The innermost of three nested shafts in a robot's forearm, this one drives the tool flange. Distances are from its rear end.
- Rear: a gear wheel with a 15 mm bore and a 5 x 10 mm key fills the first 18.5 mm. Next comes a 15 x 35 x 11 bearing, which the wheel's hub must clamp.
- Front: a 17 x 23 x 4 bearing that ends at 510 mm.
- Between them the shaft runs inside a tube of 22 mm bore, which turns separately.
- At the front it drives a splined plug, module 0.6 with 20 teeth, whose tip reaches back to 493 mm. The plug slides in at assembly.
- 16 N m at peak, reversing, at up to 3,800 rpm.
- 1,500 are needed each year.

I use 20 mm bar of 42CrMo4 and leave the long middle as drawn, so only the ends are turned and ground. That leaves 1 mm all round inside the tube.

Whirling is the first worry on such a slim shaft. Over 484 mm between bearings its first critical speed is about 10,000 rpm, well above 3,800. At 16 N m it twists by 0.35°.

The rear seat is 15 mm up to a shoulder at 29.5 mm, so the wheel's hub clamps the bearing against it. The key's seat is milled 2.5 mm deep. At the front a 17 mm seat takes the thin bearing.

The socket is broached 15 mm deep in that end, with a 5 mm groove behind it where the chips break, and the bore ends at 490 mm, clear of the plug. The thinnest ring, outside the spline, sees about 27 MPa in torsion, and the 12.5 mm left under the key seat about 42. A chamfer leads the plug in.

The model, in CadQuery:

```python
"""J6 rod."""

import math
import cadquery as cq

EDGE = 0.5
SNUG = 0.01  # of a bearing ring; a gear on the same seat is ground small in the bore
MODULE, TEETH = 0.6, 20
SOCKET = 15  # length of the teeth in the socket
SPLINE_LEAD, CHIP_ROOM = 1.2, 5

LENGTH = 510
tip = MODULE * (TEETH + 2)
bore = MODULE * (TEETH - 2)


def gear_sketch(plane, module, teeth, addendum=1):
    """Involute teeth, 20 degrees, with a tooth on +x."""
    pitch = module * teeth / 2
    base, tip, root = pitch * math.cos(math.radians(20)), pitch + addendum * module, pitch - 1.25 * module
    start = max(base, root)
    middle = (start + tip) / 2

    def unrolled(r):
        a = math.acos(min(base / r, 1))
        return math.tan(a) - a

    def spot(r, k, side):
        half = math.pi * module / (4 * pitch) + unrolled(pitch) - unrolled(r)
        angle = 2 * math.pi * k / teeth + side * half
        return r * math.cos(angle), r * math.sin(angle)

    sketch = plane.moveTo(*spot(root, 0, -1))
    for k in range(teeth):
        if k:
            sketch = sketch.lineTo(*spot(root, k, -1))
        if start > root:
            sketch = sketch.lineTo(*spot(start, k, -1))
        sketch = (
            sketch.threePointArc(spot(middle, k, -1), spot(tip, k, -1))
            .lineTo(*spot(tip, k, 1))
            .threePointArc(spot(middle, k, 1), spot(start, k, 1))
        )
        if start > root:
            sketch = sketch.lineTo(*spot(root, k, 1))
    return sketch.close()


# radius and height of each corner
r1, r2, r3 = (15 + SNUG) / 2, 20 / 2, (17 + SNUG) / 2
groove = round(tip + MODULE, 1) / 2
corners = [
    (0, 0),
    (r1 - EDGE, 0),
    (r1, EDGE),
    (r1, 29.5),
    (r2 - EDGE, 29.5),
    (r2, 29.5 + EDGE),
    (r2, 506 - EDGE),
    (r2 - EDGE, 506),
    (r3, 506),
    (r3, LENGTH - EDGE),
    (r3 - EDGE, LENGTH),
    (bore / 2 + SPLINE_LEAD, LENGTH),
    (bore / 2, LENGTH - SPLINE_LEAD),
    (bore / 2, LENGTH - SOCKET),
    (groove, LENGTH - SOCKET),
    (groove, LENGTH - SOCKET - CHIP_ROOM),
    (0, LENGTH - SOCKET - CHIP_ROOM),
]
shaft = cq.Workplane("XZ").polyline(corners).close().revolve(360, (0, 0, 0), (0, 1, 0))

# A round-ended key seat, along z on the +x side of the shaft
keyway = cq.Workplane("YZ", origin=(5, 0, 7)).slot2D(10, 5, 90).extrude(12)

socket = gear_sketch(
    cq.Workplane("XY", origin=(0, 0, LENGTH - SOCKET)), MODULE, TEETH, 1.2
).extrude(SOCKET)

result = shaft.cut(keyway).cut(socket)
```
